Under the beam of a vacuum lifter hang arms, each carrying one suction cup on either side. The arm is welded at its middle beneath a steel sleeve that supports it over 90 mm of its length. The cups hang from sliders 60 mm long, which will be made to fit round whatever section you choose. Each slider must travel out until its centre is 445 mm from the middle and stop there against the 10 mm head of an M6 screw. A badly set lifter can put 1,800 N on a cup that is right out, and twice that must leave no lasting bend. A hose tee is held under the middle by two M3 screws 24 mm apart. Yearly need: 800.

The cup's pull acts 400 mm outside the sleeve's edge, so 1,800 N gives 720 N m. Square tube of 50 × 50 × 3 mm in S235 takes that at 91 MPa, and at 182 MPa when doubled. A 40 × 40 × 3 tube would reach about 300 MPa at double load, past its yield of 235. Square tube also gives the slider a flat top to hang from and keeps it from turning.

The stop follows from the slider: 445 mm, plus half its length, plus half the screw's head, puts the 6.6 mm hole at 480 mm. The arm is sawn to 1,000 mm, which leaves 20 mm beyond each hole's centre. The ends stay open, so a nut can be reached inside.

The stop holes go through the top wall only, outside the loaded length. The tee's M3 threads are tapped in the bottom wall, under the sleeve.

The model, in FreeCAD:

```python
"""Crossarm."""

import FreeCAD as App
import Part
from FreeCAD import Vector

UP = Vector(0, 0, 1)
DOWN = Vector(0, 0, -1)
SIDES = (-1, 1)
CLEAR = {3: 3.4, 4: 4.5, 6: 6.6, 8: 9, 10: 11}
ARM_W, ARM_H, ARM_WALL, ARM_R, ARM_LENGTH = 50, 50, 3, 5, 1000
ARM_STOP_Y = 480
TEE_SCREW_Y = 12
# at, along, d, depth
ARM_HOLES = [
    *[(Vector(0, s * ARM_STOP_Y, ARM_H / 2), DOWN, CLEAR[6], ARM_WALL) for s in SIDES],
    *[(Vector(0, s * TEE_SCREW_Y, -ARM_H / 2), UP, 3, ARM_WALL) for s in SIDES]]  # tap


def rounded_bar(w, h, r, length):
    """A bar along Y, centred on the origin, with its long edges rounded."""
    bar = Part.makeBox(w, length, h, Vector(-w / 2, -length / 2, -h / 2))
    return bar.makeFillet(r, [e for e in bar.Edges if e.BoundBox.YLength > length / 2])


def drill(shape, holes):
    return shape.cut([Part.makeCylinder(d / 2, depth, at, along) for at, along, d, depth in holes])


outside = rounded_bar(ARM_W, ARM_H, ARM_R, ARM_LENGTH)
inside = rounded_bar(ARM_W - 2 * ARM_WALL, ARM_H - 2 * ARM_WALL, ARM_R - ARM_WALL, ARM_LENGTH)
tube = outside.cut(inside)

result = drill(tube, ARM_HOLES).removeSplitter()
Part.show(result)
```
